Design the repeating link of a prong dog collar. At its front it hangs in a 1.5 mm plate with two 3.8 mm holes, 14 mm apart and 2.8 mm of steel from the plate's edge, or in the rear of another such link. Its rear takes two hooks of 3.2 mm wire, 14 mm apart, with 2.6 mm inside radius. Joined to the plate or to its own kind, it swings 60 degrees either way.

The link carries two prongs that stand at least 18 mm clear on the neck side, with no tip edge under 0.5 mm radius. An owner must be able to unhook it by hand, yet it must not shake loose when slack. It may add at most 45 mm of length and weigh at most 15 g. Steady pull is 400 N, shared by both sides. Outdoor, wet use; 320,000 a year.

One unbroken wire does everything here: return bend, two eyes, two legs, two hooks, two prongs. Nothing is joined, and a CNC wire former makes it in one go.

The wire is 3.2 mm, matching the hooks it meets; about 205 mm of it weighs 13 g. Each side of the collar carries 200 N, so each of the link's two hooks sees 100 N × 4.2 mm on 3.2 mm³, about 130 MPa. Annealed stainless yields near 210 MPa and would hold that, but a lunge at twice the pull makes it 260 MPa and would start to open the hooks, so the wire is hard-drawn 301.

Its spring also locks the joint. The legs close in toward the hooks, and the prongs splay back out until their tips stand 1.9 mm a side wider than the eyes. They enter only when squeezed. The eyes open 3.6 mm, and the return bend comes within 0.7 mm of the legs, so a hook can't slide out of its eye.

Pitch is 40 mm. The prongs stand 22 mm clear of the legs, with tips rounded to 0.8 mm.

The part in FreeCAD (millimetres):

```python
"""Middle link."""

import FreeCAD as App
import Part
from FreeCAD import Vector
from math import asin, atan2, cos, degrees, hypot, radians, sin

WIRE, TIP_ROUND, PITCH, HINGE_HALF = 3.2, 0.8, 40, 7
HOOK_R, HOOK_TURN, HOOK_PLAY = 4.2, 161, 0.15
SHANK, PRONG_R, PRONG_TURN, PRONG_TIP = 11.5, 12, 53, 4
EYE_R, RETURN_R, RETURN_BACK = 3.4, 5.8, 8.2  # the eyes open 3.6, for spare links of this gauge
EYE_X = PITCH - (HOOK_R - WIRE - HOOK_PLAY) - EYE_R


def crossing(dx, dy, radii):
    """Angle of the straight between two opposite bends, dx and dy apart."""
    return degrees(asin(radii / hypot(dx, dy)) - atan2(dy, dx))


def polar(center, radius, angle):
    """Point at a distance and an angle from center."""
    return center[0] + radius * cos(radians(angle)), center[1] + radius * sin(radians(angle))


def straight(plane, start, end):
    """Straight edge between two points of a plane."""
    return Part.makeLine(plane.multVec(Vector(*start)), plane.multVec(Vector(*end)))


def bend(plane, center, radius, start, end):
    """Arc about center in a plane, from one angle to another."""
    points = [plane.multVec(Vector(*polar(center, radius, a))) for a in (start, (start + end) / 2, end)]
    return Part.Arc(*points).toShape()


def prong_line(plane):
    """Hook and prong, on from the end of a leg."""
    hook = (0, HOOK_R)
    rise = 180 - HOOK_TURN
    shank_start = polar(hook, HOOK_R, -90 - HOOK_TURN)
    shank_end = polar(shank_start, SHANK, rise)
    prong = polar(shank_end, PRONG_R, rise + 90)
    tip_start = polar(prong, PRONG_R, rise - 90 + PRONG_TURN)
    return [
        bend(plane, hook, HOOK_R, -90, -90 - HOOK_TURN),
        straight(plane, shank_start, shank_end),
        bend(plane, prong, PRONG_R, rise - 90, rise - 90 + PRONG_TURN),
        straight(plane, tip_start, polar(tip_start, PRONG_TIP, rise + PRONG_TURN)),
    ]


def middle_link_line():
    """Return bend, eye, leg and prong. The legs close in toward the hooks, so the tips spread wider than the eyes."""
    taper = degrees(asin(EYE_R / (EYE_X + HOOK_R)))
    angle = crossing(RETURN_BACK, HINGE_HALF, EYE_R + RETURN_R)
    loop = (EYE_X - RETURN_BACK, 0)
    eye = (EYE_X, HINGE_HALF)
    leg_start = polar(eye, EYE_R, 90 + taper)
    leg_end = polar(leg_start, (EYE_X + HOOK_R) * cos(radians(taper)) - HOOK_R, 180 + taper)
    back_plane = App.Placement(Vector(0, -HOOK_R, 0), App.Rotation(Vector(1, 0, 0), 90))
    back = [
        bend(back_plane, loop, RETURN_R, 180, 90 - angle),
        straight(back_plane, polar(loop, RETURN_R, 90 - angle), polar(eye, EYE_R, -90 - angle)),
        bend(back_plane, eye, EYE_R, -90 - angle, 90 + taper),
        straight(back_plane, leg_start, leg_end),
    ]
    hook_plane = App.Placement(
        Vector(leg_end[0], -HOOK_R, leg_end[1]),
        App.Rotation(Vector(0, 1, 0), -taper),
    )
    return Part.Wire(back + prong_line(hook_plane))


line = middle_link_line()

start = Vector(EYE_X - RETURN_BACK - RETURN_R, -HOOK_R, 0)
profile = Part.Wire([Part.makeCircle(WIRE / 2, start, Vector(0, 0, 1))])
half = line.makePipeShell([profile], True, False)
link = half.fuse(half.mirror(Vector(0, 0, 0), Vector(0, 0, 1)))

tip_edges = [e for f in link.Faces if isinstance(f.Surface, Part.Plane) for e in f.Edges]
result = link.makeFillet(TIP_ROUND, tip_edges)
Part.show(result)
```
